A monitor's support arm turns on two upright pivots and must stay wherever it is left. Each pivot has a plain bush at the top and one at the bottom of the arm, which also provides the friction.

- Hole in the aluminium arm: 24.0 mm, through its full height of 46 mm.
- Journal: 19.94 mm, smooth metal.
- Between the arm's face and the metal shoulder or cap beyond it there is a gap of 1.5 mm, which the bush fills. A spring presses these faces together with 1 kN.
- A stop pin moves round the journal; nothing may lie beyond 14.5 mm from the axis in that gap.
- Side load on a bush: up to 400 N.
- Turned by hand a few times a day, without grease. 480 a year.

One piece can be both bearing and friction washer, so I turn a flanged bush from acetal. It runs dry on metal and moves off smoothly, without the jerk that would make a screen jump.

The flange is 1.5 mm thick and 28 mm across, half a millimetre inside the stop pin's path. With its edges chamfered, about 240 mm² slide on the metal, at a mean of 4.2 MPa under the spring's 1 kN. Its back rests on the arm only outside the 24 mm hole, on about 129 mm² at 7.8 MPa. That is still far below acetal's yield at some 60 MPa, and the spring follows what little the flange creeps. At a friction of 0.2, the two flanges of a pivot hold about 2 × 0.2 × 1,000 × 0.012 = 4.8 N m.

The sleeve is 14 mm long. Under 400 N it sees 400 / (20 × 14) = 1.4 MPa. Two such sleeves leave 18 mm free between them, which keeps their supports far apart against tilting.

The outside is 24.06 mm for a light press in the arm. The bore is 20.04 mm, so it still clears the journal after the press has closed it a little.

The part in build123d (millimetres):

```python
"""Pivot bush. Its flange is the pivot's friction washer."""

import math
from collections import namedtuple
from build123d import *

SLOT_PLAY = 0.5  # of a dowel along its slot, each way
PILOT = 0.02  # of a dowel across its slot
JOURNAL = 20
BUSH = (24, 14, 28, 1.5)
PITCH = {2: 0.4, 2.5: 0.45, 3: 0.5, 4: 0.7, 5: 0.8, 6: 1, 8: 1.25, 10: 1.5, 12: 1.75, 16: 1, 19: 1, 22: 1}
REAM_ROOM = 0.5  # how much deeper a blind hole is drilled than reamed
UP = Vector(0, 0, 1)
Profile = namedtuple("Profile", "outside inside")


def cutters(holes):
    """What the drills take away. Threads are plain, at the major diameter."""
    solids = []
    for h in holes:
        end = h.depth + 0.3 * h.through
        if h.thread and not h.through:
            side = [(h.d / 2, h.thread), ((h.d - PITCH[h.d]) / 2, h.thread), ((h.d - PITCH[h.d]) / 2, end)]
        elif h.reamed and not h.through:
            side = [(h.d / 2, end), (h.d / 2 - 0.1, end), (h.d / 2 - 0.1, end + REAM_ROOM)]
            end += REAM_ROOM
        else:
            side = [(h.d / 2, end)]
        if h.sink:
            side = [(h.sink / 2 + 1, -1), (h.d / 2, (h.sink - h.d) / 2), *side]
        elif h.counter:
            side = [(h.counter[0] / 2, -0.3), (h.counter[0] / 2, h.counter[1]), (h.d / 2, h.counter[1]), *side]
        else:
            side = [(h.d / 2, -0.3), *side]
        outline = Wire.make_polygon([(r, 0, z) for r, z in [(0, side[0][1]), *side, (0, end)]])
        solids.append(Solid.revolve(Face(outline), 360, Axis.Z).moved(Location(Plane(h.at, z_dir=h.way))))
    return solids


def steps(z, *lengths):
    """Corners (r, z) of a stepped diameter that starts at z; each step is (d, the z where it ends)."""
    points = []
    for d, end in lengths:
        points += [(d / 2, z), (d / 2, end)]
        z = end
    return points


def turned_outline(profile, chamfer_size=0.4):
    """Outside and inside of a turned piece from its low end up, with a lead-in chamfer on every square outer corner."""
    low, high = profile.outside[0][1], profile.outside[-1][1]
    inside = profile.inside or [(0, low), (0, high)]
    loop, out = [Vector(*p) for p in profile.outside + inside[::-1]], []
    for k, p in enumerate(loop):
        a, b = p - loop[k - 1], loop[(k + 1) % len(loop)] - p
        size = min(chamfer_size, 0.4 * a.length, 0.4 * b.length)
        square = p.X > 0 and a.normalized().cross(b.normalized()).Z > 0.999
        out.append([(q.X, q.Y) for q in ([p - a.normalized() * size, p + b.normalized() * size] if square and size >= 0.15 else [p])])
    count = len(profile.outside)
    return sum(out[:count], []), sum(out[count:], [])[::-1]


def section_of(profile):
    outside, inside = turned_outline(profile)
    return Face(Wire.make_polygon([(r, 0, z) for r, z in outside + inside[::-1]]))


def slot_outline(s):
    """It points at the piece's axis: the pilot centres, and the dowel only clocks."""
    r = (s.dowel + PILOT) / 2
    return Plane(s.at, x_dir=(s.at.X, s.at.Y, 0), z_dir=s.way) * rounded(window(-r - SLOT_PLAY, r + SLOT_PLAY, -r, r, r))


def rounded(corners, grow=0):
    """A flat outline through corners (x, y) or (x, y, radius), grown all round."""
    points, count = [Vector(*c[:2]) for c in corners], len(corners)
    hand = math.copysign(1, sum(points[k - 1].cross(points[k]).Z for k in range(count)))
    bends = []
    for k, (p, corner) in enumerate(zip(points, corners)):
        a, b = (p - points[k - 1]).normalized(), (points[(k + 1) % count] - p).normalized()
        p += (a + b).cross(UP) * hand * grow / (1 + a.dot(b))
        r = max(corner[2] + grow * math.copysign(1, hand * a.cross(b).Z), 0) if corner[2:] else 0
        half = math.radians(a.get_angle(b)) / 2
        bends.append((p - a * r * math.tan(half), p + (b - a).normalized() * r * (1 / math.cos(half) - 1), p + b * r * math.tan(half)) if r else (p, p, p))
    edges = []
    for k, (start, middle, end) in enumerate(bends):
        edges += [Edge.make_line(bends[k - 1][2], start)] if (start - bends[k - 1][2]).length > 1e-6 else []
        edges += [Edge.make_three_point_arc(start, middle, end)] if start != end else []
    face = Face(Wire(edges))
    return face if face.normal_at().Z > 0 else -face


def window(u0, u1, v0, v1, r):
    return [(u0, v0, r), (u1, v0, r), (u1, v1, r), (u0, v1, r)]


def bush_profile():
    d, length, flange, thick = BUSH
    return Profile(steps(-length, (d + 0.06, 0), (flange, thick)), steps(-length, (JOURNAL + 0.04, thick)))


profile = bush_profile()
holes = ()
slots = ()

with BuildPart() as part:
    revolve(section_of(profile), Axis.Z)
    for s in slots:
        extrude(slot_outline(s), s.depth, dir=s.way, mode=Mode.SUBTRACT)
    if holes:
        add(cutters(holes), mode=Mode.SUBTRACT)

result = part.part
```
